- Upper housing of a round robot vacuum. Datum: robot's centre at floor level, z up, front −y; mm.
- Base: meets it at z 20, radius 125. Six 2.6 × 8 screws from below at (±49, −95), (±110, −6), (±56, 95); heads seated at z 38, joint face at z 39.8.
- Front bumper: ends at y −22.5, middle rib at y −122. The shell stops it after 3 mm, at 100 N.
- Front panel: radius 111.5, z 55.2–57, edge y −56; bosses 4.6 across down to z 49.5 at (±38.5, −95), (±82, −62.5), each held by a 2.2 × 6.5 screw from below. A 62 × 21.5 board hangs under it, x ±31, y −104 to −82.5.
- Lid: radius 90.5, underside z 56; hooks 14 wide at x ±43, y −58.5 to −53; latch 16 wide catches at y 86, z 38.5. Carries 50 N.
- Dust box: 126 × 117, corners 20, y −49 to 68, lifts out. Clips 12.6 wide at y 0 reach out to x ±65.6.
- Side +x: plug grip 8 across at y 13, z 26; lamp at y 21, z 28.
- 200,000 a year.

Everything on top of the robot locates on this part, so it is one ABS moulding with walls of mostly 1.8 mm.

Ahead of y −19.5 the wall steps in to radius 119. Both the step and the front wall then stand 3 mm behind the bumper, and a knock is shared between its ends and its rib.

The deck has two levels: a shelf at z 55.2 for the panel, with a window for the board, and a seat at z 56 for the lid. A collar with about 1 mm of clearance guides the dust box, and its flared mouth helps to find the way in.

At the rear a round notch of radius 12 leaves 7.5 mm behind the lid for a fingertip. Its floor is 1.5 mm thick, and the latch catches under it.

The port is 9 mm across, to clear the plug's grip. Port and lamp window lie across the draw, so one slide forms both.

The part in FreeCAD (millimetres):

```python
"""Top shell."""

import math
import FreeCAD as App
import Part
from FreeCAD import Vector

R = 125
WALL = 1.8
THIN = 1.5  # wall of the finger notch and of the front ledge
DRAFT = 0.7
PIN_DRAFT = 0.55
SPLIT_Z = 20  # where base and top shell meet
RIM_R, RIM_Z = 124.5, 55.3
SHOULDER_Z = 56
DECK_R, DECK_Z = 111.5, 57
CEILING_Z = DECK_Z - WALL
SHELL_END_Y = -19.5  # ahead of this the walls step in behind the bumper
FRONT_R = 119
FRONT_LEAN = 0.4
LEDGE_Z = 53.3
PANEL_Y, SEAM = -56, 0.5
PORT_Y, PORT_Z, PORT_D = 13, 26, 9  # lets in the 8 mm grip of a barrel plug
LAMP_Y, LAMP_Z, LAMP_D = 21, 28, 2.5
BIG = dict(d=2.6, pilot=2.1, boss=5.4)
SMALL = dict(clear=2.6, boss=4.6)
CASE_SCREWS = [(s * x, y) for x, y in ((49, -95), (110, -6), (56, 95)) for s in (1, -1)]
CASE_BOSS_Z = 39.8
PANEL_SCREWS = [(s * x, y) for x, y in ((38.5, -95), (82, -62.5)) for s in (1, -1)]
PANEL_BOSS_Z = 49.5
LID_R, LID_Y, LID_Z, LID_T = 90.5, -55, 58, 2
SEAT_Z = LID_Z - LID_T
LID_GAP = 0.5
NOTCH_Y, NOTCH_R = 86, 12
NOTCH_Z = 40
TAB_X, TAB_W, TAB_T, TAB_REACH = 43, 14, 2, 2.5  # two tabs hook under the front panel
LATCH_Y = 86
LATCH_W = 16
LATCH_LEAD = 0.8
BIN_X = 63
BIN_FRONT_Y = -49
BIN_REAR_Y = 68
BIN_R = 20
BIN_HIGH_Z = 24.4
BIN_LEAD = 1.2
LOOP_W = 12.6
ORIGIN = [(0, 0)]


def lean(high, slope=DRAFT):
    """How far a drafted wall moves over that height."""
    return abs(high) * math.tan(math.radians(slope))


def oblong(x0, x1, y0, y1, z, r=0):
    """A rectangular wire at height z, with corners of radius r."""
    if not r:
        return Part.makePolygon([Vector(x0, y0, z), Vector(x1, y0, z), Vector(x1, y1, z), Vector(x0, y1, z), Vector(x0, y0, z)])
    centres = [(x1 - r, y1 - r), (x0 + r, y1 - r), (x0 + r, y0 + r), (x1 - r, y0 + r)]
    edges = []
    for i, (x, y) in enumerate(centres):
        nx, ny = centres[(i + 1) % 4]
        a = math.radians(90 * (i + 1))
        out = Vector(r * math.cos(a), r * math.sin(a), 0)
        edges.append(Part.makeCircle(r, Vector(x, y, z), Vector(0, 0, 1), 90 * i, 90 * (i + 1)))
        edges.append(Part.makeLine(Vector(x, y, z) + out, Vector(nx, ny, z) + out))
    return Part.Wire(edges)


def segment(r, y, ahead, z0, z1):
    """The part of a disc ahead of the line y, or behind it."""
    disc = Part.makeCylinder(r, z1 - z0, Vector(0, 0, z0))
    return disc.cut(Part.makeBox(4 * R, 4 * R, z1 - z0, Vector(-2 * R, y if ahead else y - 4 * R, z0)))


def bin_outline(grow, z):
    return oblong(-BIN_X - grow, BIN_X + grow, BIN_FRONT_Y - grow, BIN_REAR_Y + grow, z, BIN_R + grow)


def loop_outline(grow, z):
    x, y = BIN_X + 2.9 + grow, LOOP_W / 2 + 0.5 + grow
    return oblong(-x, x, -y, y, z)


def collar(grow, z0, z1, slope=DRAFT):
    """Round the dust box and the loops of its cover; narrows from z0 to z1 by the draft."""
    end = grow - lean(z1 - z0, slope)
    box = Part.makeLoft([bin_outline(grow, z0), bin_outline(end, z1)], True, True)
    loops = Part.makeLoft([loop_outline(grow, z0), loop_outline(end, z1)], True, True)
    return box.fuse(loops).removeSplitter()


def prism(outline, high):
    """Extrudes an outline upwards."""
    return Part.Face(outline).extrude(Vector(0, 0, high))


def turned(profile, places=ORIGIN):
    """Revolves a profile of (radius, z) corners about an upright axis at each place."""
    points = [Vector(r, 0, z) for r, z in profile]
    face = Part.Face(Part.makePolygon(points + points[:1]))
    solid = face.revolve(Vector(0, 0, 0), Vector(0, 0, 1), 360)
    return Part.makeCompound([solid.translated(Vector(x, y, 0)) for x, y in places])


def posts(places, z0, z1, d, slope=DRAFT):
    """Round posts or cored holes from z0 to z1, d across at z1."""
    return turned([(0, z0), (d / 2 + lean(z1 - z0, slope), z0), (d / 2, z1), (0, z1)], places)


def holes(places, z0, z1, d):
    """Straight pin holes from the mouth at z0 to z1."""
    return Part.makeCompound([Part.makeCylinder(d / 2, z1 - z0, Vector(x, y, z0)) for x, y in places])


def pilots(places, z0, z1, size):
    """Cored holes for a screw, which have its pilot size a diameter in from the mouth at z0."""
    way, r = math.copysign(1, z1 - z0), size["pilot"] / 2 + lean(size["d"], PIN_DRAFT)
    return turned([(0, z0), (r + 0.25, z0), (r, z0 + way * 0.25), (r - lean(z1 - z0, PIN_DRAFT), z1), (0, z1)], places)


def across(corners, x0, x1):
    """Extrudes a profile of (y, z) corners from x0 to x1."""
    points = [Vector(x0, y, z) for y, z in corners]
    return Part.Face(Part.makePolygon(points + points[:1])).extrude(Vector(x1 - x0, 0, 0))


def rod(x, y, z, d, length):
    """A cylinder that lies along x, centred on the point."""
    return Part.makeCylinder(d / 2, length, Vector(x - length / 2, y, z), Vector(1, 0, 0))


def stepped(rear, front, y, z):
    """A round body with the rear profile behind y and the smaller front profile ahead of it; the step is drafted away from z."""
    behind = across([(y, z), (y + lean(R), z + R), (2 * R, z + R), (2 * R, z - R), (y + lean(R), z - R)], -2 * R, 2 * R)
    return turned(rear).common(behind).fuse(turned(front)).removeSplitter()


def shell_skin():
    rear = [(0, SPLIT_Z), (R, SPLIT_Z), (RIM_R, RIM_Z), (DECK_R - 1, SHOULDER_Z), (0, SHOULDER_Z)]
    front = [(0, SPLIT_Z), (FRONT_R, SPLIT_Z), (FRONT_R - FRONT_LEAN, LEDGE_Z), (0, LEDGE_Z)]
    skin = stepped(rear, front, SHELL_END_Y, SPLIT_Z)
    deck = turned([(0, LEDGE_Z - 1), (DECK_R + 0.05, LEDGE_Z - 1), (DECK_R, DECK_Z - 0.2), (DECK_R - 0.2, DECK_Z), (0, DECK_Z)])
    return skin.fuse(deck).removeSplitter()


def shell_room():
    inner = DECK_R - WALL
    rear = [(0, SPLIT_Z), (R - WALL, SPLIT_Z), (RIM_R - WALL, RIM_Z - WALL), (inner - 1, SHOULDER_Z - WALL), (0, SHOULDER_Z - WALL)]
    front = [(0, SPLIT_Z), (FRONT_R - WALL, SPLIT_Z), (FRONT_R - FRONT_LEAN - WALL, LEDGE_Z - THIN), (0, LEDGE_Z - THIN)]
    room = stepped(rear, front, SHELL_END_Y + WALL, SPLIT_Z)
    return room.fuse(posts(ORIGIN, LEDGE_Z - WALL - 1, CEILING_Z, 2 * inner)).removeSplitter()


def port_holes():
    """The charging port and the window of the charge lamp."""
    return Part.makeCompound([rod(R, PORT_Y, PORT_Z, PORT_D, 10), rod(R, LAMP_Y, LAMP_Z, LAMP_D, 10)])


TAB_XS = (TAB_X, -TAB_X)
TAB_Y = PANEL_Y - TAB_REACH
LATCH_Z = NOTCH_Z - THIN  # the ledge that the lid's barb catches
SHELF_Z = CEILING_Z - WALL
BIN_COLLAR_Z = BIN_HIGH_Z + 5
CONTROL_WINDOW = (-32.5, 32.5, -105.5, PANEL_Y - 4)

seat_under, edge = SEAT_Z - WALL, PANEL_Y + SEAM
shell = shell_skin()
shell = shell.cut(segment(DECK_R + 1, edge, True, CEILING_Z, LID_Z))  # shelf for the front panel
shell = shell.cut(segment(LID_R + LID_GAP, PANEL_Y, False, SEAT_Z, LID_Z))  # seat for the lid
shell = shell.removeSplitter()
room = shell_room()
room = room.cut(segment(DECK_R, edge + WALL, True, SHELF_Z, LID_Z))
room = room.cut(segment(LID_R + LID_GAP + WALL, edge, False, seat_under, LID_Z))
shell = shell.cut(room.removeSplitter()).removeSplitter()

# collar round the dust box with its lead-in, window over the control board
shell = shell.fuse(collar(0.5 + THIN + 0.1, seat_under + 0.5, BIN_COLLAR_Z)).removeSplitter()
shell = shell.cut(collar(0.7, BIN_COLLAR_Z, SEAT_Z, -DRAFT))
shell = shell.cut(collar(0.8 + BIN_LEAD, SEAT_Z, SEAT_Z - 1.5 * BIN_LEAD, 40))
shell = shell.cut(prism(oblong(*CONTROL_WINDOW, SHELF_Z, 6), DECK_Z - SHELF_Z))

# windows for the lid's tabs; their front edges take the latch's push
for x in TAB_XS:
    window = oblong(x - TAB_W / 2 - 0.5, x + TAB_W / 2 + 0.5, TAB_Y - 0.15, LID_Y + TAB_T + 1.6, SHELF_Z)
    shell = shell.cut(prism(window, SEAT_Z - SHELF_Z))

# finger notch, with the window that the latch passes
shell = shell.fuse(posts([(0, NOTCH_Y)], CEILING_Z, LATCH_Z, 2 * (NOTCH_R + THIN))).removeSplitter()
shell = shell.cut(posts([(0, NOTCH_Y)], DECK_Z, NOTCH_Z, 2 * NOTCH_R))
shell = shell.cut(prism(oblong(-LATCH_W / 2 - 0.6, LATCH_W / 2 + 0.6, LATCH_Y - 4, LATCH_Y, LATCH_Z), NOTCH_Z - LATCH_Z))
shell = shell.cut(across([(LATCH_Y, NOTCH_Z - LATCH_LEAD), (LATCH_Y + LATCH_LEAD, NOTCH_Z), (LATCH_Y, NOTCH_Z)], -LATCH_W / 2 - 0.6, LATCH_W / 2 + 0.6))

# bosses of the case screws, cups for the panel's bosses
shell = shell.fuse(posts(CASE_SCREWS[:2], SHELF_Z + 0.5, CASE_BOSS_Z, BIG["boss"])).removeSplitter()
shell = shell.fuse(posts(CASE_SCREWS[2:], CEILING_Z + 0.2, CASE_BOSS_Z, BIG["boss"])).removeSplitter()
shell = shell.cut(pilots(CASE_SCREWS[:2], CASE_BOSS_Z, SHELF_Z, BIG))
shell = shell.cut(pilots(CASE_SCREWS[2:], CASE_BOSS_Z, SHOULDER_Z - 1.2, BIG))
shell = shell.fuse(posts(PANEL_SCREWS, SHELF_Z, PANEL_BOSS_Z - 1.2, SMALL["boss"] + 3)).removeSplitter()
shell = shell.cut(posts(PANEL_SCREWS, CEILING_Z, PANEL_BOSS_Z, SMALL["boss"] + 0.3))
shell = shell.cut(holes(PANEL_SCREWS, PANEL_BOSS_Z - 1.2, PANEL_BOSS_Z, SMALL["clear"]))
shell = shell.cut(port_holes())

result = shell.removeSplitter()
Part.show(result)
```
